The disc gives a hand-clamped hinge its grip. The hinge sets the slope of a calf support, with one disc at each side.

- Inner neighbour: a steel flange with a conical seat, 37 mm across at the rim, narrowing at 30° to the axis, 3.5 mm deep.
- Outer neighbour: a flat steel plate, 40 mm across, 10 mm from the flange's rim.
- An M8 clamp bolt passes through the centre with 5.2 kN.
- Two 4 mm dowels from the outer side keep the disc from turning, 12 mm to one side of the centre and 5 mm above and below. One goes on into the flange.
- Each disc must hold 18.5 N m, dry, and slip smoothly when released.
- 800 a year.

Phenolic laminate grips steel dry and stands the pressure. I turn the disc from rod and cut the cone in the second chucking.

The cone reaches 3 mm into the seat, so it bears between 33.5 and 37 mm, at a mean radius of 17.6 mm. With a friction of 0.2 it holds 0.2 x 5200 x 0.0176 / sin 30° = 37 N m, twice the need. The pressure is 5200 N over 192 mm² of projected ring, 27 MPa.

The cone must never bottom. Its end stops 0.5 mm above the seat's floor, and the disc's shoulder stands 0.5 mm off the rim, so it can settle by that much as it wears. Both dowel holes are 4.1 mm and go right through, which lets the long dowel pass and lets the disc slide inward on both.

The model, in CadQuery:

```python
"""Friction disc."""

import math
import cadquery as cq

DISC_D = 40
FRICTION_T = 10
CLAMP_BOLT = 8
DISC_PINS = [(-12, y) for y in (-5, 5)]
CONE_D = 37
CONE_DEPTH = 3
CONE_ANGLE = 30
CONE_WEAR = 0.5


def tan(angle):
    return math.tan(math.radians(angle))


def cone_at(z):
    """The diameter of the clamp's cone, z from the rim of the hub flange."""
    return CONE_D + 2 * z * tan(CONE_ANGLE)


FRICTION_DISC = [(CLAMP_BOLT + 0.3, -CONE_DEPTH), (cone_at(-CONE_DEPTH), -CONE_DEPTH), (cone_at(CONE_WEAR), CONE_WEAR), (DISC_D - 1, CONE_WEAR), (DISC_D, CONE_WEAR + 0.5),
                 (DISC_D, FRICTION_T - 0.5), (DISC_D - 1, FRICTION_T), (CLAMP_BOLT + 0.3, FRICTION_T)]

result = (
    cq.Workplane("XZ")
    .polyline([(d / 2, z) for d, z in FRICTION_DISC])
    .close()
    .revolve(360, (0, 0, 0), (0, 1, 0))
    .faces(">Z")
    .workplane(origin=(0, 0, 0))
    .pushPoints(DISC_PINS)
    .hole(4.1)
)
```
